Two tail panels plug into this hub at the end of a drone's tail boom. The crew must be able to remove them without tools.

Datum: the boom's axis, level with the panels' leading edge; distances in mm. The boom, 22 outside and 19 inside, comes from ahead and ends 53 behind the datum. It has a vertical 4.1 hole 40 behind.

The panels rise 38° to each side, with their root faces 22 from the axis. Each brings:

- a pin, 8 diameter, 25 behind, ending 12 from the axis, with a groove 5 wide and 6 diameter centred 17 from the axis;
- a ground carbon rod, 7.95 diameter, its 6 bore plugged solid for the first 60, 108 behind, ending 5 from the axis; the panel is open round it, 20.8 × 18.8 at the face and 14.8 × 14.8 at 50.4 from the axis;
- a lead plug, 8 diameter, 76 behind; its nose enters a socket, 8 diameter and 10 long, that is bonded into the hub flush with the root face, on a 3 mm lead from inside the boom.

At full rudder each panel pushes with 35 N, 225 from the axis, and together they twist the boom with 16 N m. Outdoors. 25 a year.

Bores at 38° to both sides, a boom socket and a fairing in one piece call for printing, so the hub is PA12 from the powder printer, solid round the boom, round the rods and in the last 52 mm of its point, and a 1.3 mm shell between.

The rods carry the load. Their sockets reach into the panels, to 50 mm from the axis, and hold 45 mm of rod, 42 of it in the close bore. About that bore's middle the moment is 35 × 0.196 = 6.9 N m, which presses on the nylon with about 3 MPa at the ends. The bores are reamed to 8 mm, because a printed hole would let the panel rattle.

Two thumbscrews per side run in metal inserts. The front one enters the pin's groove and keeps the panel on; the rear one bears on the rod.

The boom is bonded over 58 mm. There 16 N m gives 1,455 N at its surface, or 0.4 MPa in the glue. An M4 bolt through hub and boom sets the tail upright, and a slit collar at the front clamps the tube.

Behind the rods' sockets the hub tapers to a blunt point, 220 mm behind the datum.

The model, in FreeCAD:

```python
"""Tail hub."""

import math
import FreeCAD as App
import Part
from FreeCAD import Vector

SIDES = (1, -1)  # left, right
CLEAR = {3: 3.4, 4: 4.5}  # clearance holes
INSERT_LONG = 6
BOND_GAP = 0.2  # on the diameter of a bonded or sliding tube
LEAD_IN = 0.5
PLUG_D, PLUG_LONG = 8, 10  # plugs that mate as a panel goes on
COLLAR = 1.3
TAIL_X = -1212
DIHEDRAL = 38
TAIL_ROOT = 22
TAIL_PIN, TAIL_ROD = (-25, 0, 8, 0, 12, 48), (-108, 0, 7.95, 6, 5, 330)
TAIL_SOCKET, TAIL_SOCKET_BORE = ((TAIL_ROOT, 20, 18), (50, 14, 14)), 8  # the hub's reamed sockets reach into the panels: station, width, thickness
TAIL_DUCT = -76
HUB_X, HUB_FACE, HUB_WALL, HUB_CONE_X, THUMB_Y = (4, -134), 16, 1.3, -220, 17
TAIL_BOOM_X, TAIL_BOOM_D, TAIL_BOOM_BORE = (-297, -1265), 22, 19  # full rudder at 30 m/s, 16 N m, twists it 3 degrees
HUB_KEEL_Z, HUB_BOLT_X, HUB_NUT_Z, HUB_BOLT_HOLE = -16.5, -40, 17.5, 4.1  # the hub is bonded on the boom, and a bolt through both sets it upright
REAMER_RUN = 1.5  # room for a reamer's lead at the end of a blind bore
SLIT = 1.5
HOLDER_LONG = 12
X, Y, Z = Vector(1, 0, 0), Vector(0, 1, 0), Vector(0, 0, 1)


def aim(point, way):
    """A place at a point, with its z along a way. A screw's place is under its head, z toward the driver."""
    return App.Placement(Vector(*point), App.Rotation(Z, way))


ALONG_X = aim((0, 0, 0), X)


def both(half):
    return -half, half


def block(x, y, z, place=App.Placement()):
    """A box between two values on each axis, at a place."""
    box = Part.makeBox(x[1] - x[0], y[1] - y[0], z[1] - z[0], Vector(x[0], y[0], z[0]))
    return box.transformed(place.toMatrix())


def barrel(d, z, place):
    cylinder = Part.makeCylinder(d / 2, z[1] - z[0], Vector(0, 0, z[0]))
    return cylinder.transformed(place.toMatrix())


def lead_in(d, mouth):
    """Chamfers the mouth of a bore; z points out of it."""
    long = LEAD_IN + 0.4
    cone = Part.makeCone(d / 2 - 0.2, d / 2 + LEAD_IN + 0.2, long, Vector(0, 0, 0.1 - LEAD_IN / 2 - long / 2))
    return cone.transformed(mouth.toMatrix())


def nut_pocket(across, point):
    radius = (across + 0.3) / 2 / math.cos(math.radians(30))
    corners = [point + Vector(radius * math.cos(math.radians(a)), radius * math.sin(math.radians(a)), 0) for a in range(0, 360, 60)]
    return Part.Face(Part.makePolygon(corners + corners[:1])).extrude(Z * 20)


def rounded_rectangle(wide, high, radius, place):
    x, y = wide / 2 - radius, high / 2 - radius
    centres = [(x, y), (-x, y), (-x, -y), (x, -y)]
    arcs = [Part.makeCircle(radius, Vector(cx, cy, 0), Z, 90 * i, 90 * (i + 1)) for i, (cx, cy) in enumerate(centres)]
    edges = []
    for arc, following in zip(arcs, arcs[1:] + arcs[:1]):
        edges += [arc, Part.makeLine(arc.Vertexes[-1].Point, following.Vertexes[0].Point)]
    return Part.Wire(edges).transformed(place.toMatrix())


PANEL_TURNS = [App.Placement(Vector(), App.Rotation(X, angle)) for angle in (DIHEDRAL, 180 - DIHEDRAL)]  # one panel serves both sides, turned about the boom's axis


def spar_line(spar, y=0):
    return aim((spar[0], y, spar[1]), Y)


TAIL_PLUG = aim((TAIL_DUCT, TAIL_ROOT, 0), Y)


def tail_socket():
    """The tapered socket of a tail rod."""
    wires = []
    for (y, wide, thick), beyond in zip(TAIL_SOCKET, (-1, 0)):
        wires.append(rounded_rectangle(wide, thick, 4, spar_line(TAIL_ROD, y + beyond)))
    return Part.makeLoft(wires, True, True)


EAR_HALF, EAR_Z = 5.5, 18  # the ears of a slit collar, for an M3 x 16 screw


def collar_screw(place):
    """place: on the tube's axis, x along it, z toward the slit."""
    return place * aim((0, -EAR_HALF, EAR_Z), -Y)


HUB_COLLAR = App.Placement(Vector(HUB_X[0] + 7, 0, 0), App.Rotation(X, 180))
HUB_BOLT, HUB_NUT = aim((HUB_BOLT_X, 0, HUB_KEEL_Z), -Z), Vector(HUB_BOLT_X, 0, HUB_NUT_Z)
THUMB_INSERTS = [turn * aim((spar[0], THUMB_Y, -side * HUB_FACE), Z * -side) for turn, side in zip(PANEL_TURNS, SIDES) for spar in (TAIL_PIN, TAIL_ROD)]


def hub_section(x, face, wall=0):
    """Six sides: two for the panels' roots, two for the thumbscrews, a back and a keel."""
    turned = lambda s, n: App.Rotation(X, DIHEDRAL).multVec(Vector(0, s, n))
    root, side, keel = TAIL_ROOT - wall, face - wall, HUB_KEEL_Z + wall
    low = turned((keel + side * math.cos(math.radians(DIHEDRAL))) / math.sin(math.radians(DIHEDRAL)), -side)
    half = [(p.y, p.z) for p in (low, turned(root, -side), turned(root, 13 - wall))]
    points = [Vector(x, y, z) for y, z in half + [(-y, z) for y, z in reversed(half)]]
    return Part.makePolygon(points + points[:1])


boom_end = TAIL_BOOM_X[1] - TAIL_X
cone = [(HUB_X[1] + 0.5, 2, 11, 11), (-168, -2, 10, 11), (HUB_CONE_X, -15, 1.5, 1.5)]  # x, z, half width, half height


def spike(wall):
    upright = App.Rotation(Vector(1, 1, 1), 120)  # x along Y, y along Z
    sections = []
    for x, z, wide, high in cone[:2] if wall else cone:
        place = App.Placement(Vector(x + (3 * wall if x == cone[0][0] else 0), 0, z), upright)
        sections.append(rounded_rectangle(2 * (wide - wall), 2 * (high - wall), 0.6 * (wide - wall), place))
    return Part.makeLoft(sections, True, True)


room = Part.Face(hub_section(HUB_X[1] + HUB_WALL, HUB_FACE, HUB_WALL)).extrude(X * (boom_end - HUB_X[1] - 2 * HUB_WALL - 1))
room = room.fuse(spike(HUB_WALL)).removeSplitter()
socket_half = TAIL_SOCKET[0][1] / 2 + 1
room = room.cut(block((TAIL_ROD[0] - socket_half, TAIL_ROD[0] + socket_half), both(40), both(40)))
room = room.fuse(barrel(6, (HUB_X[1] + 5, boom_end - 5), aim((0, 0, 15), X))).removeSplitter()  # a way out for the powder
room = room.cut([barrel(PLUG_D + 2 * COLLAR, both(PLUG_LONG - 3), turn * TAIL_PLUG) for turn in PANEL_TURNS])

piece = Part.makeLoft([hub_section(HUB_X[0] - 4, HUB_FACE - 0.5), hub_section(TAIL_PIN[0] + 8, HUB_FACE), hub_section(HUB_X[1], HUB_FACE)], True, True)
piece = piece.fuse(spike(0)).removeSplitter()
piece = piece.fuse([tail_socket().transformed(turn.toMatrix()) for turn in PANEL_TURNS]).removeSplitter()
piece = piece.cut(room)
piece = piece.fuse(barrel(TAIL_BOOM_D + 4.6, (HUB_X[0] - 5, HUB_X[0] + 2), ALONG_X)).removeSplitter()

# the slit collar
piece = piece.fuse(barrel(TAIL_BOOM_D + 5, both(HOLDER_LONG / 2), HUB_COLLAR * ALONG_X)).removeSplitter()
piece = piece.fuse(block(both(HOLDER_LONG / 2), both(EAR_HALF), (0, EAR_Z + 4.5), HUB_COLLAR)).removeSplitter()
piece = piece.cut(block(both(HOLDER_LONG / 2 + 0.5), both(SLIT / 2), (0, EAR_Z + 5), HUB_COLLAR))
piece = piece.cut(barrel(CLEAR[3], (-2 * EAR_HALF, 0), collar_screw(HUB_COLLAR)))

piece = piece.cut(block((HUB_X[0], HUB_X[0] + 1.2), both(20), (-30, 0)))
piece = piece.cut(barrel(TAIL_BOOM_D, (HUB_X[0], 40), ALONG_X))
piece = piece.cut(barrel(TAIL_BOOM_D + BOND_GAP, (boom_end, HUB_X[0] + 1.2), ALONG_X))
piece = piece.cut(barrel(HUB_BOLT_HOLE + 0.1, (-45, 1), HUB_BOLT))
piece = piece.cut(nut_pocket(7, HUB_NUT))
piece = piece.cut(lead_in(TAIL_BOOM_D, HUB_COLLAR * aim((HOLDER_LONG / 2, 0, 0), X)))
piece = piece.cut(barrel(TAIL_BOOM_BORE - 2, (boom_end - 6, 0), ALONG_X))
for spar, d, mouth in ((TAIL_PIN, TAIL_PIN[2] + BOND_GAP, TAIL_ROOT), (TAIL_ROD, TAIL_SOCKET_BORE, TAIL_SOCKET[1][0])):
    piece = piece.cut([barrel(d, (spar[4] - 0.3, mouth + 1), turn * spar_line(spar)) for turn in PANEL_TURNS])
    piece = piece.cut([lead_in(d, turn * spar_line(spar, mouth)) for turn in PANEL_TURNS])
piece = piece.cut([barrel(TAIL_SOCKET_BORE + 0.4, (TAIL_ROD[4] - 0.3, TAIL_ROD[4] + 2 * REAMER_RUN), turn * spar_line(TAIL_ROD)) for turn in PANEL_TURNS])
piece = piece.cut([barrel(5, (-INSERT_LONG - 0.5, 0), place) for place in THUMB_INSERTS])
piece = piece.cut([barrel(CLEAR[4], (-HUB_FACE, 0), place) for place in THUMB_INSERTS])
piece = piece.cut([barrel(PLUG_D + BOND_GAP, both(PLUG_LONG), turn * TAIL_PLUG) for turn in PANEL_TURNS])

result = piece.removeSplitter()
Part.show(result)
```
